An arm's forearm starts at a right angle to its elbow joint. We need the hollow corner piece between them, 300 a year.

Datum: the point where the two axes cross. Both mouths lie 71 mm from it, each square to its own axis. Each takes a round spigot, 103.9 mm across and up to 12 mm deep, with eight radial M4 threads 5.5 mm inside the mouth and a 3 mm dowel in its end face, 48 mm from the axis. Both dowels lie to the same side, at 90 degrees to the plane of the two axes and midway between two threads. An 11 mm rubber band covers each ring of screws. The neighbouring parts are about 118 mm across, and the outline should run on smoothly.

The worst moment is 280 Nm, when the joint's brake catches a loaded arm. A cable bundle of 3.5 mm passes round the corner and must not chafe. Expect dust, splashes and knocks.

A smooth hollow bend can't be milled from inside, and welded tube would warp at the sockets. It is sand-cast in A356 round one curved core.

The outside is a 118 mm tube, bent on a 60.5 mm radius. That leaves 10.5 mm straight at each mouth, just about the band's width. The wall is 3.8 mm. As a plain tube it sees 280,000 / 37,700 = 7.4 MPa; a thin bend flattens and sees several times that, which the alloy still bears.

Both sockets are milled to 104 mm, 12 mm deep. Under each floor the core narrows to 88 mm for 4 mm, a shoulder that backs the spigot and holds the clocking dowel. At each mouth, eight countersunk M4 holes lie in a step cut to 115 mm, where the band covers them.

The cored wall is smooth, but each shoulder stands 11 mm in from it, and a cable drawn taut round the bend would chafe on a square edge there. The core box rounds those edges to 2 mm.

The bands don't seal the 0.1 mm play round the spigots. Splashes would creep in there and on through the dowel's hole, whose drill point breaks out under the 4 mm shoulder. So before each spigot goes in, a thin bead of non-setting sealant is laid all round in the corner of the socket's floor, outside that hole. The joint can still be opened, and threadlocker closes the screws' threads. The casting is painted.

The part in FreeCAD (millimetres):

```python
"""Elbow."""

import FreeCAD as App
import Part
from FreeCAD import Vector
import math

ELBOW_OFFSET = 137
SEAM = 0.5  # running gap at each joint

# the medium joint
D = 118
WALL = 4
OUTPUT = 65.5
BAND = 11
BAND_SEAT = 115
SOCKET = 104
SOCKET_DEPTH = 12
SPIGOT_WALL = 8
THROAT = 88
SEAM_SCREW = 4
SEAM_SCREWS = 8

ELBOW_LEG = ELBOW_OFFSET - OUTPUT - SEAM
X, Y, Z = Vector(1, 0, 0), Vector(0, 1, 0), Vector(0, 0, 1)
CLEAR = 4.5  # clearance hole of a seam screw
SINK = 0.3  # countersunk heads lie this far under the face


def polar(r, angle, z=0):
    return Vector(r * math.cos(math.radians(angle)), r * math.sin(math.radians(angle)), z)


def countersunk(d, depth, point, way):
    mouth = 1.12 * d + SINK
    neck = mouth - CLEAR / 2
    head = Part.makeCone(CLEAR / 2, mouth + 1, neck + 1, point - way * neck, way)
    shank = Part.makeCylinder(CLEAR / 2, depth - neck, point - way * depth, way)
    return head.fuse(shank)


def blind(d, depth, point):
    wall = Part.makeCylinder(d / 2, depth, point - Z * depth)
    tip = Part.makeCone(d / 2, 0, 0.3 * d, point - Z * depth, -Z)
    return wall.fuse(tip)


def socket_holes():
    """Radial screws under the band, and the hole of the clocking dowel"""
    holes = []
    for k in range(SEAM_SCREWS):
        angle = 22.5 + k * 360 / SEAM_SCREWS
        holes.append(countersunk(SEAM_SCREW, (BAND_SEAT - SOCKET) / 2 + 0.5,
                                 polar(BAND_SEAT / 2, angle, -BAND / 2), polar(1, angle)))
    holes.append(blind(3.1, 4, Vector(0, (SOCKET - SPIGOT_WALL) / 2, -SOCKET_DEPTH)))
    return holes


def machine_socket(body, place):
    bore = Part.makeCylinder(SOCKET / 2, SOCKET_DEPTH - 0.5, Vector(0, 0, -SOCKET_DEPTH))
    bore = bore.fuse(Part.makeCone(SOCKET / 2, SOCKET / 2 + 1.5, 1.5, Vector(0, 0, -0.5)))
    seat = Part.makeCylinder(D / 2 + 2, BAND + 1, Vector(0, 0, -BAND))
    seat = seat.cut(Part.makeCylinder(BAND_SEAT / 2, BAND + 3, Vector(0, 0, -BAND - 1)))
    for tool in [bore, seat] + socket_holes():
        body = body.cut(tool.transformed(place.toMatrix()))
    return body


ELBOW_BEND = 60.5  # radius of the middle line
SHOULDER_ROUND = 2  # a taut cable lies on the shoulders' edges
ELBOW_MOUTHS = (
    App.Placement(Vector(0, 0, ELBOW_LEG), App.Rotation()),
    App.Placement(Vector(ELBOW_LEG, 0, 0), App.Rotation(Y, 90)),
)


def quarter_bend(radius):
    bend = Part.makeTorus(ELBOW_BEND, radius, Vector(0, 0, 0), Z, 0, 360, 90)
    place = App.Placement(Vector(ELBOW_BEND, 0, ELBOW_BEND), App.Rotation(Y, 180) * App.Rotation(X, 90))
    return bend.transformed(place.toMatrix())


def elbow_body(d, leg):
    necks = [Part.makeCylinder(d / 2, leg - ELBOW_BEND, way * ELBOW_BEND, way) for way in (X, Z)]
    return quarter_bend(d / 2).fuse(necks).removeSplitter()


def elbow_room():
    """Cored; it narrows 4 under each socket's floor"""
    floor = ELBOW_LEG - SOCKET_DEPTH - 4
    below = Part.makeBox(floor + 100, 200, floor + 100, Vector(-100, -100, -100))
    room = quarter_bend(D / 2 - WALL + 0.2).common(below)
    throats = [Part.makeCylinder(THROAT / 2, SOCKET_DEPTH, way * (floor - 3), way) for way in (X, Z)]
    room = room.fuse(throats).removeSplitter()
    shoulders = [
        e for e in room.Edges
        if isinstance(e.Curve, Part.Circle)
        and abs(e.Curve.Radius - THROAT / 2) < 0.01
        and max(e.Curve.Center.x, e.Curve.Center.z) < floor + 1
    ]
    return room.makeFillet(SHOULDER_ROUND, shoulders)


def make_elbow():
    """The spigots are set in sealant, as the dowels' holes break through"""
    elbow = elbow_body(D, ELBOW_LEG).cut(elbow_room())
    for mouth in ELBOW_MOUTHS:
        elbow = machine_socket(elbow, mouth)
    return elbow.removeSplitter()


result = make_elbow()
Part.show(result)
```
